- Sealing ring for the pad of a vacuum lifter. It grips flat stone, metal or plastic from 450 mm square, up to 270 kg, and 300 kg in the proof test.
- It sits on an aluminium pad plate. Heights run upward from the plate's flat sole. The sole's edge is 300 mm in diameter up to 6 mm. A groove, open outward, follows from 6 to 13 mm and reaches in to 284 mm diameter. The rim above is 340 mm across.
- Before there is vacuum, it must shut in the air with only 12 kg on it, as the hook already carries the rest of the lifter. Under vacuum it must seal at 300 mm diameter and keep the sole off the sheet.
- At proof load, 85 kPa presses sheet and pad together with 6.0 kN, against 2.9 kN of weight. The seal takes the difference, 3.1 kN.
- Outdoors, rain, stone dust. Replaced on site.
- The truck box is 430 mm wide.
- 300 a year.

One ring has to seal twice: softly at first touch, then firmly under 3.1 kN. I split the work between a lip and a heel, moulded in one piece of nitrile, so there is no joint to leak.

- **Lip:** 388 mm across, it hangs 2 mm lower than the heel and touches first. It thins from about 8 mm at its root to under 3 mm at its edge, so that it bends easily. It leaves about 20 mm each side in the truck box.
- **Heel:** it stands 3 mm below the sole, with a flat about 7 mm wide. It presses at 3,100 N / (π x 309 x 7 mm²) = 0.46 MPa, some five times the 0.085 MPa that it holds back.
- **Tongue:** 8.5 mm high, it is squeezed to 7 mm in the groove, or 18%. It leaves 2.5 mm of the groove's depth free for the rubber to spread.
- **Fit:** the ring is moulded 1% small, so its own stretch draws the tongue in, led by a 2 mm chamfer. It needs no screws and peels out.

The model, in OpenSCAD:

```openscad
// Pad seal. Heights run upward from the underside of the free lip, 5 mm below the plate's sole.

$fn = 360;

LIP_D = 388;
LIP_TIP = 2;
LIP_ROOT = 6;
PLATE_D = 340;
PLATE_TOP = 24;
RIM_T = 6;
// the lip primes the pad, and the heel, which lands 2 later, seals it
PAD_D = 300;
SOLE = 5;
HEEL_W = 8;
HEEL_PROUD = 3;
// the groove whose flanks squeeze the seal
TONGUE_W = 8;
TONGUE_H = 7;
TONGUE_SQUEEZE = 1.5;
TONGUE_ROOM = 2.5;
// moulded 1% small, the seal draws its tongue into the groove
TONGUE_LEAD = 2;
SEAL_STRETCH = 1.5;
RIM_Z = PLATE_TOP - RIM_T;
ARC_STEPS = 16;

function xy(c) = [c[0], c[1]];
function unit(v) = v / norm(v);

// The arc of radius r that rounds corner b between its neighbours a and c.
function arc(a, b, c, r) =
    let (
        u = unit(a - b),
        v = unit(c - b),
        half = acos(u * v) / 2,
        centre = b + unit(u + v) * r / sin(half),
        start = b + u * r / tan(half) - centre,
        from = atan2(start[1], start[0]),
        sweep = sign(cross(b - a, c - b)) * (180 - 2 * half)
    )
    [for (i = [0 : ARC_STEPS])
        let (t = from + sweep * i / ARC_STEPS)
        centre + r * [cos(t), sin(t)]];

// A closed outline; a third number rounds that corner.
module section(corners) {
    n = len(corners);
    polygon([
        for (i = [0 : n - 1])
            let (c = corners[i])
            each len(c) == 3
                ? arc(xy(corners[(i + n - 1) % n]), xy(c), xy(corners[(i + 1) % n]), c[2])
                : [c]
    ]);
}

bore = PAD_D / 2 - SEAL_STRETCH;
heel = SOLE - HEEL_PROUD;
under = RIM_Z - TONGUE_H - TONGUE_SQUEEZE;
root = bore - TONGUE_W + TONGUE_ROOM;
tongue = [
    [root, RIM_Z],
    [root, under + TONGUE_LEAD],
    [root + TONGUE_LEAD, under],
    [bore, under]
];

rotate_extrude()
    section([
        each tongue,
        [bore, heel, 1],
        [PAD_D / 2 + HEEL_W, heel, 2],
        [PLATE_D / 2 - LIP_ROOT - 2, RIM_Z - LIP_ROOT + 1, 2],
        [LIP_D / 2 - LIP_TIP, 0],
        [LIP_D / 2, 0],
        [LIP_D / 2, LIP_TIP, 1],
        [PLATE_D / 2 - 1, RIM_Z]
    ]);
```
